A small quadcopter wears a removable panel on the front of its back, so that its look can change each season. The same panel has to let a thumb work the power switch beneath it.

Datum: ground under the aircraft's centre, nose toward −y, z up, mm.

- Finished surface: crown at z 35 (y −60), 38.6 (y −38) and 39.9 (y −20). Beyond x ±14.6 it falls 1 in 2 to the body's sides.
- Body's sides, where the panel ends flush: x ±20.3 at y −53 and ±21.9 from y −38 to −23. Scoops for the folded rotors then bring them in to ±19 from y −19 on.
- Seat in the upper body: 1.1 below that surface, with an opening over the switch, x ±17 from y −48.5 to −28.6.
- Seams, each side: front from (15.8, −59.7) to (24, −47.5), rear from (14.2, −19.9) to (24, −7.2).
- Fastening points: 3.5 sockets with floors at y −53, z 31 and y −24.6, z 34.4; 1.4 mm screws come from inside, 3 mm into the panel.
- Switch: 3.5 mm plunger, top at y −39.8, z 33.7, travel 0.25.
- No loose pieces.

The button can be part of the panel, which meets the wish for no loose pieces. A 0.6 mm slot runs round a disc 8.3 mm across and leaves it hanging on a neck 3.5 mm wide at its rear. Pressing the disc bends the neck.

Under the disc a 2 mm post ends 0.25 mm above the plunger, so the switch is not held down at rest. The post moves 0.5 mm in all to work it. A ring and bar sunk 0.2 mm mark the button.

The panel is moulded in ABS, 1.1 mm thick to lie flush in its seat, and stands 0.2 mm back from the seams. Two 3.2 mm bosses drop into the sockets, locate it and take the screws, so none shows outside. It is parted and gated along its curved edge, away from the visible face.

The model, in build123d:

```python
"""Front canopy."""

import functools
import math
from build123d import *

WALL = 1.1  # the panel's thickness
DRAFT = math.tan(math.radians(1))
FINE_DRAFT = math.tan(math.radians(0.6))  # ribs, bosses and bores
LEAD_IN = 0.3
BOSS = 3.2
PILOT = 1.1
SPLIT = 21.3  # where the shells meet
NOSE, TAIL = -68.5, 58
TAIL_BLOCK_W, TAIL_BLOCK_END = 9.7, 60.2
PLAN = [(16.4, NOSE, 0), (22.2, -46.5, 60), (21.9, 38, 80), (18.5, TAIL, 4), (TAIL_BLOCK_W, TAIL, 0), (TAIL_BLOCK_W, TAIL_BLOCK_END, 2)]
ROOF_ROWS = [  # y, crown height, crease x
    (-74, 31.7, 14.7), (-60, 35, 14.7), (-38, 38.6, 14.6), (-20, 39.9, 14.2), (0, 40, 13.3), (24, 38.6, 11.7), (46, 35.8, 10), (68, 32.7, 9.2)]
CROWN_RISE, SHOULDER_SLOPE, CREASE_BLEND = 0.55, 0.5, 1.0
WAIST_PLAN = [(31, 40, 0), (18.5, 21.5, 0), (18.5, -17.8, 0), (31, -35.8, 0)]
WAIST_X, SILL_Z, COVE_H = 18.9, 22.4, 3.6
SEAMS = [[(15.8, -59.7), (24, -47.5)], [(14.2, -19.9), (24, -7.2)], [(10.1, 45.4), (24, 38.4)]]  # each from the crease outward
SEAM = 0.3
CANOPY_SCREWS = [(-53, 31), (-24.6, 34.4), (-14.2, 34.7), (40, 31.4)]  # y, and the height of the boss's end
BUTTON_Y, BUTTON_R, BUTTON_NECK, BUTTON_ROOT, BUTTON_SLOT = -37.5, 4.15, 1.75, -31.3, 0.6
SIGN_R, SIGN_W, SIGN_GAP, SIGN_DEPTH = 2.8, 0.7, 2.4, 0.2  # the ring and bar sunk in the button
SWITCH_H = 9
POST_Y, POST_GAP = -40.5, 0.25  # the button's post over the switch
BOARD = 1.0
FLIGHT_Z = 23.7


def whole(half):
    """The outline that is symmetric about x = 0, from its corners at +x."""
    return [*half, *((-x, *rest) for x, *rest in reversed(half))]


def contour(corners, z=0, inset=0):
    """The wire at height z through corners that run anticlockwise, moved in by inset."""
    points = [Vector(c[0], c[1], z) for c in corners]
    arcs = []
    for k, (_, _, radius) in enumerate(corners):
        come, go = (points[k] - points[k - 1]).normalized(), (points[(k + 1) % len(points)] - points[k]).normalized()
        turn = math.atan2(come.cross(go).Z, come.dot(go))
        inward = Vector(0, 0, 1).cross(come + go).normalized()
        tip = points[k] + inward * (inset / math.cos(turn / 2))
        radius = max(radius - math.copysign(1, turn) * inset, 0.15) if radius else 0
        leg = radius * abs(math.tan(turn / 2))
        arcs.append((tip - come * leg, tip + inward * math.copysign(radius / math.cos(turn / 2) - radius, turn), tip + go * leg))
    edges = []
    for arc, following in zip(arcs, arcs[1:] + arcs[:1]):
        if (arc[0] - arc[2]).length > 1e-6:
            edges.append(Edge.make_three_point_arc(*arc))
        edges.append(Edge.make_line(arc[2], following[0]))
    return Wire(edges)


def stack(corners, *levels):
    """An outline lofted straight through levels (z, inset): draft, chamfers and lead-ins."""
    return Solid.make_loft([contour(corners, z, inset) for z, inset in levels], ruled=True)


def drafted(corners, z0, z1, inset=0, slope=DRAFT):
    """An outline extruded from z0 to z1, narrowing by its draft."""
    return stack(corners, (z0, inset), (z1, inset + slope * abs(z1 - z0)))


def prism(corners, z0, z1, inset=0):
    return drafted(corners, z0, z1, inset, slope=0)


def turned(*profile, at=(0, 0)):
    """An upright round body from the points (radius, z) of its side."""
    with BuildPart() as body:
        with BuildSketch(Plane.XZ):
            with BuildLine():
                Polyline((0, profile[0][1]), *profile, (0, profile[-1][1]), close=True)
            make_face()
        revolve(axis=Axis.Z)
    return Pos(*at) * body.solid()


def pin(d, z0, z1, at=(0, 0), slope=FINE_DRAFT):
    """A round boss or bore, d across at z0 and narrowing toward z1."""
    return turned((d / 2, z0), (d / 2 - slope * abs(z1 - z0), z1), at=at)


def boss(d, tip, root, at=(0, 0)):
    """A boss, d across at its tip and thickening toward its root."""
    return pin(d, tip, root, at, -FINE_DRAFT)


def bore(d, mouth, floor, at=(0, 0), lead=LEAD_IN):
    """A moulded hole, d across at its floor, with a lead-in at its mouth."""
    way, wide = math.copysign(1, floor - mouth), d / 2 + FINE_DRAFT * abs(floor - mouth)
    return turned((wide + lead + 0.01, mouth - way * 0.01), (wide, mouth + way * lead), (d / 2, floor), at=at)


def both_sides(*shapes, about=Plane.YZ):
    return [*shapes, *(s.mirror(about) for s in shapes)]


@functools.cache
def roof(drop=0):
    """All that lies under the body's back: a flat crown, a soft crease and a sloping shoulder on each side."""
    sections, wide = [], 36
    for y, top, crease in ROOF_ROWS:
        top -= drop
        crown = lambda x: (x, y, top - CROWN_RISE * (x / crease) ** 2)
        shoulder = lambda x: (x, y, top - CROWN_RISE - SHOULDER_SLOPE * (abs(x) - crease))
        inner, outer = crease - CREASE_BLEND, crease + CREASE_BLEND
        sections.append(Wire([
            *Wire.make_polygon([shoulder(-outer), shoulder(-wide), (-wide, y, 0), (wide, y, 0), shoulder(wide), shoulder(outer)], close=False).edges(),
            Edge.make_bezier(shoulder(outer), crown(crease), crown(inner)),
            Edge.make_bezier(crown(inner), (0, y, 2 * top - crown(inner)[2]), crown(-inner)),
            Edge.make_bezier(crown(-inner), crown(-crease), shoulder(-outer))]))
    return Solid.make_loft(sections)


@functools.cache
def waist(inset=0):
    """The scoop in the body's +x side that takes the cup round a folded rotor: a sill, a cove and an upright flank."""
    sill = (PLAN[1][0] + 0.3 - inset / 2, SILL_Z - 0.2 - inset)
    flank = (WAIST_X - inset + 0.3, SILL_Z + COVE_H)
    with BuildPart() as scoop:
        with BuildSketch(Plane.XZ):
            with BuildLine():
                Polyline(flank, (flank[0] - 0.5, 46), (30, 46), (30, sill[1] - 2), sill)
                RadiusArc(sill, flank, 4.2 + inset)
            make_face()
        extrude(amount=50, both=True)
        add(stack(WAIST_PLAN, (15, 0.3 - inset), (47, -0.8 - inset)), mode=Mode.INTERSECT)
    return scoop.part


@functools.cache
def flanks(inset=0):
    """The upper body's plan with its draft and waist, open to the sky. With an inset it is a room, and reaches below the split."""
    with BuildPart() as body:
        add(drafted(whole(PLAN), SPLIT - bool(inset), 44, inset))
        add(both_sides(waist(inset)), mode=Mode.SUBTRACT)
    return body.part


def panel_plan(front, rear, gap):
    """The canopy between two seams, from below the roof to above it, less a gap all round."""
    return prism(whole([(*corner, 0) for corner in (*front, *rear[::-1])]), 25, 45, gap)


def canopy_panel(front, rear, screws):
    with BuildPart() as bosses:
        add([boss(BOSS, z, 42, (0, y)) for y, z in screws])
        add(roof(WALL / 2), mode=Mode.INTERSECT)
    with BuildPart() as panel:
        add(flanks())
        add(panel_plan(front, rear, SEAM / 2 + 0.05), mode=Mode.INTERSECT)
        add(roof(), mode=Mode.INTERSECT)
        add(roof(WALL), mode=Mode.SUBTRACT)
        add(bosses.part)
        add([bore(PILOT, z, z + 3.7, (0, y), 0.2) for y, z in screws], mode=Mode.SUBTRACT)
    return panel.part


with BuildPart() as slot:  # frees the power button but for its neck
    with BuildSketch(Plane.XY.offset(30)):
        for grow, mode in ((BUTTON_SLOT, Mode.ADD), (0, Mode.SUBTRACT)):
            with Locations((0, BUTTON_Y)):
                Circle(BUTTON_R + grow, mode=mode)
                Rectangle(2 * (BUTTON_NECK + grow), BUTTON_ROOT - BUTTON_Y, align=(Align.CENTER, Align.MIN), mode=mode)
    extrude(amount=15)
with BuildPart() as relief:
    with BuildSketch(Plane.XY.offset(30)):
        with Locations((0, BUTTON_Y)):
            Circle(SIGN_R)
            Circle(SIGN_R - SIGN_W, mode=Mode.SUBTRACT)
            Rectangle(SIGN_GAP, SIGN_R + 0.2, align=(Align.CENTER, Align.MIN), mode=Mode.SUBTRACT)
            Rectangle(SIGN_W, SIGN_R + 0.2, align=(Align.CENTER, Align.MIN))
    extrude(amount=15)
    add(roof(SIGN_DEPTH), mode=Mode.SUBTRACT)
with BuildPart() as post:
    add(boss(2, FLIGHT_Z + BOARD + SWITCH_H + POST_GAP, 42, (0, POST_Y)))
    add(roof(WALL / 2), mode=Mode.INTERSECT)
with BuildPart() as canopy:
    add([canopy_panel(SEAMS[0], SEAMS[1], CANOPY_SCREWS[:2]), post.part])
    add([slot.part, relief.part], mode=Mode.SUBTRACT)

result = canopy.part
```
